Design the cover over each front wheel of a drilling robot. It keeps what the wheel throws up out of the body.

It closes a gap in the steel base frame, 112 mm wide and 333.3 mm long. The tower's pad, 9.5 mm thick, is on the inner side for the first 243.3 mm, a front plate ahead, a bulkhead behind and the skirt outside. Behind the pad the opening runs 40 mm further in, to a side rail whose top is level with the pad's underside. Between that rail and the gap the pad has two windows, 26 by 58 and 26 by 62 mm. The cover's top must lie level with the pad's. The wheel's top is 50 mm below that.

From the gap's inner front corner, measuring outward and then back: an edge sensor of 45 g hangs underneath with its middle at 88 / 65.3. It takes two M4 screws from below, at 78 / 55.3 and 98 / 75.3, and its lead leaves upward from its middle. A 4 mm cable with its plug passes at 22 / 33.3, in a grommet for a 25 mm hole. There is one at each side of the robot, 120 a year, in wet concrete dust.

The only load across the sheet is a 45 g sensor, so thin sheet is enough: S235, 1.9 mm, laser-cut, welded to its neighbours and powder coated with the frame.

- It is a plain rectangle, 112 by 333.3 mm. With no bends, the same blank turned over serves the other side; only the nuts are pressed in from the opposite face.
- M4 would find barely three turns in 1.9 mm. Two 5.4 mm holes take self-clinching nuts on the upper face instead, and the sensor's screws are driven from below.
- A 12 mm hole between them lets the sensor's lead straight up into the dry side.
- The 25 mm hole takes the grommet, which keeps the cable off the cut edge.
- A flat sheet leaves 48 mm above the wheel, and nothing under it collects dirt except the sensor.
- The rectangle alone would let the wheel's dirt into the body through a hole of 40 by 90 mm behind the pad, and through the pad's two windows. The pad's designer is asked to carry its 9.5 mm plate on over the rail to the bulkhead, 45 mm wide and 90 mm long, and to leave those windows uncut. That adds 0.5 kg a side, and this cover stays a rectangle.
- The grommet's 19 mm bore alone would stay open round the 4 mm cable. Once the plug is through, a slit rubber bung, 20 mm outside with a 4 mm hole, is put round the cable and pushed in from above. The bore squeezes it by 1 mm, which holds it and keeps its slit shut.

The model, in FreeCAD:

```python
"""Front fender, the right-hand one, drawn where it stands in the robot.

x runs outward from the robot's middle, y back from its front face and z up from the floor.
The gap's inner front corner is at x = 250, y = 6.66; the sheet's top is at z = 230.
"""

import FreeCAD as App
import Part
from FreeCAD import Vector

T2 = 1.9
T3 = 3.04
T5 = 4.76
CLINCH_HOLE = {3: 4.2, 4: 5.4, 5: 6.4, 6: 8.7}  # threads in sheet are self-clinching nuts
HALF = 365
SEAM_Z = 230
FACE_Y = T2 + T5  # the back of the front plate
BULKHEAD_Y = (340, 597)
SEAT_X = (150, 250)


def holes(seats, d, depth):
    return [Part.makeCylinder(d / 2, depth, s, Vector(0, 0, -1)) for s in seats]


def block(x, y, z):
    """A box between three pairs of coordinates."""
    return Part.makeBox(x[1] - x[0], y[1] - y[0], z[1] - z[0], Vector(x[0], y[0], z[0]))


EDGE_X = 338
EDGE_Y = (72, 800)
EDGE_SENSOR = Vector(EDGE_X, EDGE_Y[0], SEAM_Z)
EDGE_SCREWS = [EDGE_SENSOR + Vector(u, u, 0) for u in (-10, 10)]
WAY_D = 25
FENDER_WAY = Vector(272, 40, SEAM_Z)  # a slit bung shuts its grommet round the cable

fender = block((SEAT_X[1], HALF - T3), (FACE_Y, BULKHEAD_Y[0]), (SEAM_Z - T2, SEAM_Z))
fender = fender.cut(
    holes([FENDER_WAY], WAY_D, T2)
    + holes(EDGE_SCREWS, CLINCH_HOLE[4], 4 + T2)
    + holes([EDGE_SENSOR], 12, T2)
)

result = fender
Part.show(result)
```
